In a robot vacuum the brush unit floats up and down on two short stub shafts. The chassis cradles each stub from below; this part keeps it there.

Datum: the stub's axis where it leaves the brush unit's arm; x outward along the stub, y forward, z up.
- Stub: ABS, 4.4 mm diameter, x 0 to 7.5.
- Chassis cradle: lower half of the bearing, x 0.3 to 4.1, its top at z 0.
- Chassis boss: top at z 0, centred at x 3.9, y −9, with a 2.3 mm pilot for a 2.9 mm thread-forming screw.
- Motion: 8° back and forth, many times a minute, without grease.
- Load: up to 10 N upward when a sill lifts the unit.
- Fine dust.
- The unit must come out for repair.

Two go into each robot, so 120,000 are needed a year.

An ungreased bearing against an ABS stub calls for a slippery plastic, so the cap is acetal, injection moulded.

The cradle ends at the stub's axis, so the cap is the upper half: a half-round saddle of 8.4 mm outside and 4.6 mm bore, which gives the stub 0.2 mm of play. Because the bore is only half a circle, a plain core forms it and no slide is needed. The saddle is 7 mm wide, from x 0.4 to 7.4, and so supports nearly the whole stub while clearing the arm.

A 2 mm flange runs back to the boss and takes one screw in a 3.2 mm hole, which also lets the unit come out again. The weakest section is across that hole, 3.8 × 2 mm. With 10 N at 9 mm it sees at most 90/2.5 = 36 MPa, against about 65 for acetal.

The model, in build123d:

```python
"""Pivot cap. The origin is on the stub's axis, midway along the cap: x 0 here is x 3.9 in the brief."""

from build123d import *

THIN = 2  # covers and small housings
DRAFT = 1
PLAY = 0.2  # between mouldings that move
CLEAR = 3.2
CARRIER_STUB = 4.4
SIDE = Plane.YZ  # sketches of (y, z), heights along x


def disc(d, at=(0, 0)):
    with BuildSketch() as sketch:
        with Locations(tuple(at)):
            Circle(d / 2)
    return sketch.face()


def discs(d, places):
    return [disc(d, at) for at in places]


def poly(points, r=0):
    """A polygon; r rounds all its corners, or each by its own radius."""
    points = [tuple(p) for p in points]
    radii = r if isinstance(r, (list, tuple)) else [r] * len(points)
    turning = sum(a[0] * b[1] - a[1] * b[0] for a, b in zip(points, points[1:] + points[:1]))
    with BuildSketch() as sketch:
        Polygon(*(points if turning > 0 else points[::-1]), align=None)
        for corner, radius in zip(points, radii):
            if radius:
                fillet(sketch.vertices().sort_by_distance((*corner, 0))[0], radius)
    return sketch.face()


def rect(x, y, r=0):
    (x0, x1), (y0, y1) = sorted(x), sorted(y)
    return poly([(x0, y0), (x1, y0), (x1, y1), (x0, y1)], r)


def span(middle, width):
    return middle - width / 2, middle + width / 2


def prism(outline, root, tip, draft=DRAFT, on=Plane.XY):
    """The outline at height root, drawn to height tip and narrowing by the draft."""
    solid = Solid.extrude(outline.face().moved(Location((0, 0, root))), (0, 0, tip - root))
    if draft:
        flanks = [face for face in solid.faces() if abs(face.normal_at().Z) < 0.5]
        solid = solid.draft(flanks, Plane((0, 0, root), z_dir=(0, 0, tip - root)), draft)
    return solid.moved(on.location)


def pad(outlines, root, tip, draft=DRAFT, on=Plane.XY, mode=Mode.ADD):
    outlines = outlines if isinstance(outlines, list) else [outlines]
    add([prism(outline, root, tip, draft, on) for outline in outlines], mode=mode)


def pocket(outlines, mouth, bottom, draft=DRAFT, on=Plane.XY):
    pad(outlines, mouth, bottom, draft, on, Mode.SUBTRACT)


def hole(d, places, start, end, on=Plane.XY):
    pocket(discs(d, places), start, end, 0, on)


def pivot_cap_outline():
    return rect(span(0, 7), (-13, 5.5), 1)


with BuildPart() as cap:
    pad([disc(CARRIER_STUB + 2 * THIN), rect((-14, 6), (0, THIN))], -4, 4, 0, SIDE)
    pad(pivot_cap_outline(), 0, 6, mode=Mode.INTERSECT)
    hole(CARRIER_STUB + PLAY, [(0, 0)], -4, 4, SIDE)
    hole(CLEAR, [(0, -9)], 0, THIN)

result = cap.part
```
